Please design the foot of a robot arm, 400 a year. Datum: the deck face and the arm's vertical axis.

- Below: a flat plate with four M10 threads on a 216 mm circle at 45° to x, and two 8 mm dowels at (0, ±108), standing 9 mm proud.
- Above: the first joint's fixed disc, 161.88 mm across. Its rim sits 44 mm up and takes twelve M6 screws on a 148 mm circle, the first at 15°, and a 6 mm dowel at (0, −74). A lip 165.88 mm across enters the top face, at 56 mm, by 1.3 mm. Keep the middle 130 mm open for cables.
- At −x: an upright connector plate, 48 × 36 mm, seated at x = −124 and centred 22 mm up, with M3 screws at ±18 and ±12 mm. Its 19 mm plug must pass inward.
- At +x: a 4 mm dimple in the outside, 93 mm from the axis and 52 mm up, to mark the arm's zero.

Peak loads are 800 N m about the axis and 800 N m overturning. Stay within 130 mm of the axis. Indoors, splashed.

The part is a hollow flared ring with a side boss, so at 400 a year I sand cast it in A356 round one core, mill it from above, from below and at the boss, drill the zero dimple at 45°, and powder coat it. The foot's face, the seats, the boss's face and the holes are masked, as the coat would fill the disc's play.

The foot is 246 mm across, which puts the 216 mm bolt circle outside the 184 mm hollow. The arm turns, so overturning can act across the diagonal and pull 800 / 0.216 = 3.7 kN on one screw, against the 25 kN or more that a tightened M10 of class 8.8 clamps with. Each screw has a 20 mm thick seat in a pocket that opens outward, so a key reaches it from above.

The flare up to 178 mm and the tapering hollow let pattern and core draw. The hollow stops 24 mm up. That leaves 20 mm under the disc's seat, enough for M6 holes 15 mm deep without breaking through.

The seat is bored to 162 mm, 0.12 mm over the disc, with a 166 mm step for the lip. A 25 mm bore runs from the boss into the open middle, so the plug can be drawn out and connected outside.

CAD program (CadQuery, mm):

```python
"""Base."""

import math
import cadquery as cq

FIT, LEAD_IN = 0.04, 0.5  # play of a turned pilot in its bore; chamfer of pilots and bores
GRIP = 0.03
PITCH = {3: 0.5, 6: 1}
CLEAR = {10: 11}
RIM_DROP = 2

# the joint's seat
WAY, SINK, SENSOR = 130, 12, 162
RIM_BOLTS, RIM_BOLT, RIM_BOLT_LENGTH, RIM_BOLT_PCD = 12, 6, 20, 148
RIM_DOWEL = 6
TRIM_LIP = (4, 1.5)

# the base
FOOT, RIM, TOP, HEIGHT = 246, 20, 178, 56
HOLLOW = (184, 24)
BOLTS, BOLT, BOLT_PCD = 4, 10, 216
POCKET, DOWEL = 13, 8
ZERO_MARK_D, ZERO_MARK_DEPTH, ZERO_MARK_BASE = 4, 3, (93, 52)  # radius and height of the dimple on the base

# the inlet
INLET_X, INLET_WIDE, INLET_HIGH, INLET_Z = -124, 56, 44, 22
INLET_SCREWS = [(x, y) for x in (-18, 18) for y in (-12, 12)]
INLET_BORE = 25
INLET_FACE = cq.Workplane(cq.Plane((INLET_X, 0, INLET_Z), (0, -1, 0), (-1, 0, 0)))


def polar(radius, angle):
    return radius * math.cos(math.radians(angle)), radius * math.sin(math.radians(angle))


def above(z):
    """A face at z that looks up."""
    return cq.Workplane("XY", origin=(0, 0, z))


def below(z):
    """A face at z that looks down; its y runs the other way."""
    return cq.Workplane(cq.Plane((0, 0, z), (1, 0, 0), (0, 0, -1)))


def turned(points):
    """A closed profile of (radius, z), revolved about Z."""
    return cq.Workplane("XZ").polyline(points).close().revolve(360, (0, 0), (0, 1))


def tapped(spots, m, engaged):
    """Blind tapped holes at the spots on the stack, with the core drilled deeper than the thread."""
    depth = engaged + 2 * PITCH[m]
    return spots.cboreHole(m - PITCH[m], m, depth, depth + 3 * PITCH[m])


def bolt_pocket():
    """A seat for one foot screw, on the x axis: a round end that opens toward the rim."""
    x, (dx, dy) = BOLT_PCD / 2, polar(POCKET, 125)
    run, spread = polar(48, 35)
    return (
        above(RIM)
        .moveTo(x + dx, dy)
        .threePointArc((x - POCKET, 0), (x + dx, -dy))
        .lineTo(x + dx + run, -dy - spread)
        .lineTo(x + dx + run, dy + spread)
        .close()
        .extrude(HEIGHT)
    )


def base_skin():
    """The flared foot and its inlet boss."""
    foot = turned([(0, 0), (FOOT / 2, 0), ((FOOT - 1) / 2, RIM + 1), (TOP / 2, HEIGHT), (0, HEIGHT)])
    boss = (
        cq.Workplane("XY")
        .center(INLET_X + 25 - 3, 0)
        .rect(50, INLET_WIDE)
        .extrude(INLET_HIGH, taper=2)
        .cut(INLET_FACE.rect(200, 200).extrude(10))
    )
    return foot.union(boss)


def base_room():
    """The cored hollow, from the foot's face to the top"""
    hollow, ceiling = HOLLOW
    return (
        turned([(0, 0), (hollow / 2, 0), (hollow / 2 - 6, ceiling), (0, ceiling)])
        .faces(">Z").edges().fillet(6)
        .union(cq.Workplane("XY").circle(WAY / 2).extrude(HEIGHT))
    )


def seat():
    """The recess that pilots the fixed disc's rim, and the wider step for the lip."""
    pilot, step, deep = SENSOR / 2, (SENSOR + TRIM_LIP[0]) / 2, TRIM_LIP[1]
    return turned([
        (0, -SINK), (pilot, -SINK), (pilot, -deep - LEAD_IN), (pilot + LEAD_IN, -deep),
        (step, -deep), (step, 0), (0, 0),
    ]).translate((0, 0, HEIGHT))


def zero_mark():
    radius, z = ZERO_MARK_BASE
    r, floor = ZERO_MARK_D / 2, 1 - ZERO_MARK_DEPTH
    return (
        turned([(0, 1), (r, 1), (r, floor), (0, floor - 0.3 * ZERO_MARK_D)])
        .rotate((0, 0, 0), (0, 1, 0), 45)
        .translate((radius, 0, z))
    )


base = base_skin().cut(base_room()).cut(seat())
for k in range(BOLTS):
    base = base.cut(bolt_pocket().rotate((0, 0, 0), (0, 0, 1), 45 + 90 * k))

# top
floor = above(HEIGHT - SINK)
base = tapped(
    base.copyWorkplane(floor).polarArray(RIM_BOLT_PCD / 2, 180 / RIM_BOLTS, 360, RIM_BOLTS),
    RIM_BOLT, RIM_BOLT_LENGTH - SINK + RIM_DROP,
)
base = base.copyWorkplane(floor).pushPoints([(0, -RIM_BOLT_PCD / 2)]).hole(RIM_DOWEL - GRIP, 1.5 * RIM_DOWEL)

# bolts
base = base.copyWorkplane(above(RIM)).polarArray(BOLT_PCD / 2, 45, 360, BOLTS).hole(CLEAR[BOLT], RIM)
base = base.cut(zero_mark())

# foot
base = base.copyWorkplane(below(0)).pushPoints([(0, BOLT_PCD / 2), (0, -BOLT_PCD / 2)]).hole(DOWEL + FIT, 11)

# inlet
base = (
    base.copyWorkplane(INLET_FACE)
    .pushPoints([(0, 0)])
    .cskHole(INLET_BORE, INLET_BORE + 2 * LEAD_IN, 90, -INLET_X - WAY / 2 + 2)
)
base = tapped(base.copyWorkplane(INLET_FACE).pushPoints(INLET_SCREWS), 3, 6)

result = base
```
